Riders on a museum lift need to see out through the side rails, yet no hand or foot may pass, so each opening gets an infill that leaves no gap over 12 mm. Measured from the lower corner beside the middle post, the opening is 753 mm wide and 964 mm high, and its far upper corner follows a tube bend of 44 mm inside radius; six tabs with M5 threads lie in one plane at (64, 28), (689, 28), (64, 936), (689, 936), (28, 490) and (725, 490) mm. Knees and bags press on it while the rail takes the body's push, the frame is welded and the hall's temperature varies, and four are needed a year.

Seeing out and keeping hands in calls for a clear sheet: 6 mm acrylic, cut by laser, which also gives the outline and holes in one pass.

The pane is 733 × 944 mm, leaving 10 mm to the frame on every side. Its far upper corner has a 34 mm radius, concentric with the 44 mm bend, so the gap stays 10 mm round the corner too. The other corners are square like the frame.

The six holes are 8 mm for M5 screws. That gives 1.5 mm of play each way for tabs that weld a little out of place, and for acrylic that grows more than steel: about 1 mm over 733 mm for 20 degrees. Each hole's centre is 18 mm from the nearest edge, which leaves 14 mm of material beside it and room for a wide washer.

The part in build123d (millimetres):

```python
"""Rail pane. The origin is on the middle post's axis, 200 below the deck's top, so the opening's lower corner lies at (11, 200)."""

import math
from build123d import *

def pipe(d, wall):
    return {"type": "tube", "d": d, "wall": wall}


def sin(degrees):
    return math.sin(math.radians(degrees))


def cos(degrees):
    return math.cos(math.radians(degrees))


DECK_TOP = 200
RAIL = pipe(32, 6)
MID_POST = pipe(22, 3)
RAIL_BEND = 60
RAIL_SPAN = 1560
RAIL_Z = 1180
RAIL_R = RAIL["d"] / 2
RAIL_PANE_T = 6
PANE_GAP = 10
PANE_HOLE = 8
TAB_HOLE = 28
SIDE_TABS = [(75, DECK_TOP, 0), (700, DECK_TOP, 0), (75, RAIL_Z - RAIL_R, 180), (700, RAIL_Z - RAIL_R, 180),
             (MID_POST["d"] / 2, 690, -90), (RAIL_SPAN / 2 - RAIL_R, 690, 90)]


def tab_holes(tabs):
    return [(u - TAB_HOLE * sin(turn), z + TAB_HOLE * cos(turn)) for u, z, turn in tabs]


near, far = MID_POST["d"] / 2 + PANE_GAP, RAIL_SPAN / 2 - RAIL_R - PANE_GAP
bottom, top = DECK_TOP + PANE_GAP, RAIL_Z - RAIL_R - PANE_GAP
with BuildPart() as part:
    with BuildSketch() as outline:
        with Locations((near, bottom)):
            Rectangle(far - near, top - bottom, align=Align.MIN)
        fillet(outline.vertices().sort_by_distance((far, top, 0))[0], RAIL_BEND - RAIL_R - PANE_GAP)
        with Locations(*tab_holes(SIDE_TABS)):
            Circle(PANE_HOLE / 2, mode=Mode.SUBTRACT)
    extrude(amount=RAIL_PANE_T)

result = part.part
```
